The backrest and seat of a weight bench turn on one M10 bolt. We need the housing that carries this bolt's bearings on the frame below.

- Two standard flanged bushes, 10 x 15 x 16 mm, are pressed into its ends. Their flanges are 20 mm across and 2.5 mm thick.
- The seat's two ears turn just outside the flanges. Their inner faces are 108 mm apart, and each needs about 0.5 mm of play.
- A steel support, 50 mm wide, is welded to the middle of the housing and will be shaped to suit it.
- The bolt presses sideways with up to 4.8 kN, shared by the two bushes.
- The bushes must line up after welding.
- Yearly need: 20,000.

Length comes first: 108 mm less two flanges and two gaps of 0.5 mm leaves 102 mm.

A plain drawn tube in mild steel does the job, 22 mm outside with a 3.5 mm wall when finished. Its 15 mm bore takes the bushes directly, and its end faces back the 20 mm flanges all round. It is bought with a 4 mm wall, so its bore starts at 14 mm and leaves 0.5 mm a side to cut.

Each bush passes 2.4 kN into the tube about 19 mm outside the support's edge. That is 46 N m on a section modulus of 0.82 cm³, or 56 MPa, which mild steel carries easily.

Welding pulls the bore out of true, so the tube is sawn and welded first, then core-drilled and reamed to 15 H7 right through from one end. The bore is masked during powder coating, and the bushes are pressed in last.

CAD program (CadQuery, mm):

```python
"""Pivot tube."""

import cadquery as cq

rail_box = (25, 25, 2.5)
pivot_pipe = (22, 3.5)
sheet = 3
end_play = 0.5
rail_y = 70
bush_flange = 2.5
ear_y = rail_y - rail_box[0] / 2 - end_play - sheet  # the seat's ears turn on the bolt, between the rails and the bushes
pivot_len = 2 * (ear_y - end_play - bush_flange)

d, wall = pivot_pipe
length = pivot_len

result = (
    cq.Workplane("ZX")
    .workplane(offset=-length / 2)
    .circle(d / 2)
    .circle(d / 2 - wall)
    .extrude(length)
)
```
